This shaft takes power out of a crawler's gearbox to a chain that drives a soil rotor. It also passes on reverse drive.

Datum: the gearbox's middle plane; the output side is positive, mm.

- Bearings: ball, 25 bore, -120 to -105; roller, 40 bore, 102 to 120.
- Driven gear: hub from 18 to 102, bore 42, keyway 12, fitted from the output end. Torque 400 N m at 467 rpm.
- Reverse gear: hub from -105 to -75, bore 26, keyway 8, fitted from the other end. Torque about 45 N m.
- Seal: for 40 diameter, at 122 to 130.
- Chain sprocket: hub from 134 to 174.5, splined 8 × 36 × 40 to ISO 14, held by an M12 end bolt. Chain pull 7.1 kN at 164.
- Gear oil inside, grease outside.
- 200 a year.

Parts slide on from both ends, so the diameters rise from each end toward a collar. From the output side they are 40 mm for sprocket, seal and roller bearing, 42 mm for the driven gear, and a 48 mm collar at 10 to 18 mm that locates it. From the other side they are 25 mm for the ball bearing, 26 mm for the reverse gear, and 34 mm between.

The chain hangs 53 mm outside the middle of the roller bearing. Its 7.1 kN gives 376 N m there, or 60 MPa at 40 mm. The splines' milled floors lie below their nominal 36 mm and leave a core of 33.7 mm. There the torque makes 53 MPa of shear, and the chain, 30 mm outside the splines' start, 57 MPa of bending: 108 MPa together. 42CrMo4 leaves ample margin for shocks from stones.

The shaft is turned, the splines and key seats are milled, and the bearing seats are ground. The seal's track, from 122 to 130 mm, is plunge-ground to Ra 0.2 to 0.8, as the spiral that turning leaves can pump oil past the lip. The part outside the roller bearing is 39.96 mm, so the bearing slips over it and grips only on its own seat. An M12 thread 24 mm deep takes the end bolt.

The model, in CadQuery:

```python
"""PTO shaft."""

import math
import cadquery as cq

LEAD_IN = 0.6
SEAT_25 = 25.012
SEAT_40 = 40.015
SLIP_40 = 39.96
SPLINES, SPLINE_TEETH, SPLINE_CUTTER = {40: (36, 7), 50: (46, 9)}, 8, 6  # ISO 14 light series: minor diameter and tooth width, by major diameter

LOW_Y = 45
GEAR_BORE = 26
GEAR_SEAT = 25.98
SEAT_Y = 120
SHIFT = 30
FAST_Y = LOW_Y + SHIFT
KEYS = {6: (6, 3.5), 8: (7, 4), 10: (8, 5), 12: (8, 5)}  # DIN 6885: height and depth in the shaft, by width


def spline_slot(major):
    """How far from the axis the floor of the slot beside a spline's tooth lies, and how far its middle lies to the side."""
    minor, width = SPLINES[major]
    return round((minor / 2 - 0.15) * math.cos(math.pi / SPLINE_TEETH), 1), (width - 0.06 + SPLINE_CUTTER) / 2


def spline_gaps(major, start, end):
    floor, side = spline_slot(major)
    return (
        cq.Workplane("YZ", origin=(floor, 0, (start + end) / 2))
        .pushPoints([(-side, 0), (side, 0)])
        .slot2D(end - start + SPLINE_CUTTER, SPLINE_CUTTER, 90)
        .extrude(9)
    )


def tapped_end(z, way, d, depth):
    """A tapped hole in the end of a shaft, with the tap drill's run-out and point."""
    core = TAP_DRILL[d] / 2
    points = [(0, 0), (d / 2, 0), (d / 2, depth), (core, depth), (core, depth + 6), (0, depth + 6 + 0.36 * core)]
    return (
        cq.Workplane("XZ")
        .polyline([(r, z + way * h) for r, h in points])
        .close()
        .revolve(360, (0, 0), (0, 1))
    )


TAP_DRILL = {4: 3.3, 5: 4.2, 6: 5, 8: 6.8, 10: 8.5, 12: 10.2, 14: 12, 16: 14, 20: 17.5}
SEATS = [(GEAR_BORE, 8, 25, -90), (42, 12, 80, 60)]  # shaft diameter, key width, length, z of the middle
PTO_END = 174.5
SHAFT_SPLINES = (40, 134, PTO_END + 4)  # major diameter, from, to

profile = [
    (0, -SEAT_Y),
    (SEAT_25 / 2 - LEAD_IN, -SEAT_Y),
    (SEAT_25 / 2, -SEAT_Y + LEAD_IN),
    (SEAT_25 / 2, -105),
    (GEAR_SEAT / 2, -105),
    (GEAR_SEAT / 2, -FAST_Y),
    (34 / 2 - LEAD_IN, -FAST_Y),
    (34 / 2, -FAST_Y + LEAD_IN),
    (34 / 2, 10),
    (48 / 2 - LEAD_IN, 10),
    (48 / 2, 10 + LEAD_IN),
    (48 / 2, 18 - LEAD_IN),
    (48 / 2 - LEAD_IN, 18),
    (41.98 / 2, 18),
    (41.98 / 2, 102),
    (SEAT_40 / 2, 102),
    (SEAT_40 / 2, SEAT_Y),
    (SLIP_40 / 2, SEAT_Y),
    (SLIP_40 / 2, PTO_END - LEAD_IN),
    (SLIP_40 / 2 - LEAD_IN, PTO_END),
    (0, PTO_END),
]
part = cq.Workplane("XZ").polyline(profile).close().revolve(360, (0, 0), (0, 1))

for d, width, length, z in SEATS:
    depth = KEYS[width][1]
    part = part.cut(
        cq.Workplane("YZ", origin=(d / 2 - depth, 0, z))
        .slot2D(length, width, 90)
        .extrude(depth + 0.1)
    )

gaps = spline_gaps(*SHAFT_SPLINES)
for k in range(SPLINE_TEETH):
    part = part.cut(gaps.rotate((0, 0, 0), (0, 0, 1), 360 * k / SPLINE_TEETH))

result = part.cut(tapped_end(PTO_END, -1, 12, 24))
```
